- Lower shell of a drone's body: keeps rain off the electronics and lets cooling air through. 300 a year.
- Datum: z = 0 at the deck's underside, frame centre at x = y = 0, nose toward -y.
- Rim corners: (±31, -105), (±65, -72), (±65, 114), (±42, 130).
- M2.5 screws from above at (±54, -24), (±46, -5), (±46, 88).
- Four 15 mm square arms leave at 45°, axes at z = -8.
- Heat plate, 82 mm wide, y -22 to 53, underside at z = -32.8; its fins hang below.
- Rangefinder: front at y = -108.4, 9 mm lenses at x = ±6, z = -16.
- 5 mm camera standoffs at (±31, -73) and (±31, -51); camera cable at (0, -62).
- Hood screws driven from below at (±22.5, -94.5).
- The camera mount reaches up to z = -39.8 under the nose.
- Speed controller at the centre needs air.
- Carries only itself, at 10 g.

This shell carries no flight load, so mass and openings decide it. It is sintered in PA12 and painted. At 300 a year that avoids a mould with side actions for the nose and tail openings.

Walls are 1 mm. The belly lies at z = -35, which puts a 2.2 mm thick rim under the heat plate's edge. The 77 x 70 mm opening inside it lets the fins into the open air.

Six 7 mm columns run from belly to rim and take heat-set inserts for the screws from above. Arm notches are 16 mm wide, 0.5 mm clear on each side. The snout reaches y = -110 to enclose the rangefinder, with 11.5 mm eyes for its lenses.

Seven belly slots ahead of the speed controller let air in, and seven in the tail let it out. The 5.5 mm holes under the hood screws pass a driver and drain water.

The model, in FreeCAD:

```python
"""Tub."""

import math
import FreeCAD as App
import Part
from FreeCAD import Vector

ARM = 15
ARM_START = 76
LEG_HEIGHT = 195
ARM_Z = LEG_HEIGHT + ARM / 2
ROOT_HEIGHT = ARM + 1  # from the frame's lower plate up to the deck; also the width of the arm notches
BAY_Z, SEAM_Z = ARM_Z - ROOT_HEIGHT / 2, ARM_Z + ROOT_HEIGHT / 2
FRAME = 0.8
FLOOR_Z = BAY_Z - FRAME
WALL = 1
NOSE, SHOULDER, HIP = (31, -105), (65, -72), (65, 114)
TAIL = (42, 130)
BODY = [(*NOSE, 20), (*SHOULDER, 20), (*HIP, 6), (*TAIL, 6)]
BAND, BELLY = 7, -35
SNOUT_Y, SNOUT_FACE, SNOUT_SIDE, CHIN = -110, 25.5, 27.5, -27
EYE_X, EYE_Z, EYE_D = 6, -16, 11.5
HOOD_BOSSES = [(-22.5, -94.5), (22.5, -94.5)]
HOOD_LUGS = [(-54, -24), (54, -24)]
TRAY_LUGS = [(x, y) for y in (-5, 88) for x in (-46, 46)]
TUB_POSTS = HOOD_LUGS + TRAY_LUGS
HEAT_WIDTH = 82
HEAT_Y = (-22, 53)
HEAT = 1
HEAT_SPACER = 15
HEAT_Z = FLOOR_Z - HEAT_SPACER
PAN_Y = -62
STANDOFFS = [(x, y) for y in (-11, 11) for x in (-31, 31)]


def both_sides(points):
    """Points of the +x side, then their mirror images in reverse, so that an outline closes."""
    return [*points, *[(-p[0], *p[1:]) for p in reversed(points) if p[0]]]


def outline(corners, z):
    """A face at height z through corners (x, y, radius)."""
    points, turns = [Vector(x, y, z) for x, y, _ in corners], []
    for before, point, after, corner in zip(points[-1:] + points, points, points[1:] + points[:1], corners):
        back, on = (before - point).normalize(), (after - point).normalize()
        half, radius = back.getAngle(on) / 2, corner[2]
        reach, rise = radius / math.tan(half), radius / math.sin(half) - radius
        turns.append([point + back * reach, point + (back + on).normalize() * rise, point + on * reach] if radius else [point])
    edges = []
    for turn, following in zip(turns, turns[1:] + turns[:1]):
        if len(turn) == 3:
            edges.append(Part.Arc(*turn).toShape())
        edges.append(Part.LineSegment(turn[-1], following[0]).toShape())
    return Part.Face(Part.Wire(edges))


def posts(d, places, z0, z1):
    return [Part.makeCylinder(d / 2, z1 - z0, Vector(x, y, z0)) for x, y in places]


def block(xs, ys, zs, radius=0):
    """A box between pairs of coordinates; a single number is a width about zero."""
    (x0, x1), (y0, y1), (z0, z1) = (sorted(s) if isinstance(s, tuple) else (-s / 2, s / 2) for s in (xs, ys, zs))
    corners = [(x, y, radius) for x, y in ((x0, y0), (x1, y0), (x1, y1), (x0, y1))]
    return outline(corners, z0).extrude(Vector(0, 0, z1 - z0))


def faceted(facets, inside, inset):
    """A body that is symmetric about x = 0, cut to flat facets of three points each and moved in by inset."""
    body = Part.makeBox(400, 400, 400, Vector(-200, -200, -200))
    kept = Part.makeBox(1000, 1000, 1000, Vector(-500, -500, 0))
    for facet in facets:
        a, b, c = (Vector(*p) for p in facet)
        normal = (b - a).cross(c - a).normalize()
        normal = normal * math.copysign(1, normal.dot(Vector(*inside) - a))
        origin = a + normal * inset
        for side in (1, -1) if abs(normal.x) > 1e-6 else (1,):
            turn = App.Rotation(Vector(0, 0, 1), Vector(side * normal.x, normal.y, normal.z))
            place = App.Placement(Vector(side * origin.x, origin.y, origin.z), turn)
            body = body.common(kept.transformed(place.toMatrix()))
    return body.Solids[0]


def across(a, b):
    """A facet that runs across the aircraft through two (y, z) points."""
    return (0, *a), (1, *a), (0, *b)


def lengthwise(a, b):
    """A facet that runs along the aircraft through two (x, z) points."""
    return (a[0], 0, a[1]), (a[0], 1, a[1]), (b[0], 0, b[1])


def shifted(places, dy):
    return [(x, y + dy) for x, y in places]


def bottom_edges(shape):
    return min(shape.Faces, key=lambda f: f.CenterOfMass.z).Edges


def snout_form(inset, top):
    return faceted([across((SNOUT_Y, 0), (SNOUT_Y, 1)), ((SNOUT_FACE, SNOUT_Y, 0), (SNOUT_FACE, SNOUT_Y, 1), (SNOUT_SIDE, SNOUT_Y + 3, 0)), lengthwise((SNOUT_SIDE, 0), (SNOUT_SIDE, 1)),
                    across((SNOUT_Y, CHIN), (SNOUT_Y + 4, BELLY)), across((0, BELLY), (1, BELLY)), across((0, top), (1, top)), across((-66, 0), (-66, 1))], (0, -90, -10), inset)


def tub_form(inset):
    z = -BAND
    facets = [across((-103, z), (-82, BELLY)), ((30, -103, z), (63, -71, z), (45, -67, BELLY)), lengthwise((63, z), (59, BELLY)), ((63, 113, z), (41, 128, z), (48, 110, BELLY)),
              across((128, z), (114, BELLY)), across((0, BELLY), (1, BELLY)), across((0, z + 2 * inset), (1, z + 2 * inset))]
    tub = faceted(facets, (0, 0, -20), inset)
    tub = tub.makeFillet(18 - inset, [e for e in tub.Edges if e.BoundBox.ZLength > 1])
    tub = tub.makeFillet(8 - inset, bottom_edges(tub))
    profile = outline(both_sides(BODY), inset - BAND)
    if inset:
        profile = profile.makeOffset2D(-inset)
    band = profile.extrude(Vector(0, 0, BAND - inset))
    band = band.makeChamfer(1.2 - inset / 2, bottom_edges(band))
    return tub.fuse(band).fuse(snout_form(inset, inset)).removeSplitter()


seat = HEAT_Z - HEAT - SEAM_Z
inner = tub_form(WALL)
inner = inner.cut(posts(7, TUB_POSTS, BELLY, 0))
inner = inner.cut(block(HEAT_WIDTH, HEAT_Y, (BELLY, seat), 5))  # rim under the heat plate
tub = tub_form(0).cut(inner)
tub = tub.cut(block(HEAT_WIDTH - 5, (HEAT_Y[0] + 2.5, HEAT_Y[1] - 2.5), (BELLY, seat), 3))
tub = tub.cut(posts(3.5, TUB_POSTS, -6, 0))
notch_height = ROOT_HEIGHT + 0.4
notch = Part.makeBox(44, ROOT_HEIGHT, notch_height, Vector(ARM_START + 20 - 22, -ROOT_HEIGHT / 2, ARM_Z - SEAM_Z - notch_height / 2))
for angle in (45, 135, 225, 315):
    tub = tub.cut(notch.rotated(Vector(0, 0, 0), Vector(0, 0, 1), angle))
for x in (-EYE_X, EYE_X):
    tub = tub.cut(Part.makeCylinder(EYE_D / 2, 2, Vector(x, SNOUT_Y, EYE_Z), Vector(0, 1, 0)))
tub = tub.cut(block(2 * EYE_X, (SNOUT_Y, SNOUT_Y + 2), (EYE_Z - 3, EYE_Z + 3)))
tub = tub.cut(posts(5.8, shifted(STANDOFFS, PAN_Y), BELLY, -20))
tub = tub.cut(posts(5.5, HOOD_BOSSES, BELLY, -20))  # way to the hood's screws, and drain
tub = tub.cut(posts(12, [(0, PAN_Y)], BELLY, -20))  # way for the payload's lead
for x in range(-18, 19, 6):
    tub = tub.cut(block((x - 1, x + 1), (112, 130), (-24, -12)))  # air leaves here
    tub = tub.cut(block((x - 1, x + 1), (-46, -28), (BELLY, -20)))  # and comes in here, ahead of the speed controller

result = tub.removeSplitter()
Part.show(result)
```
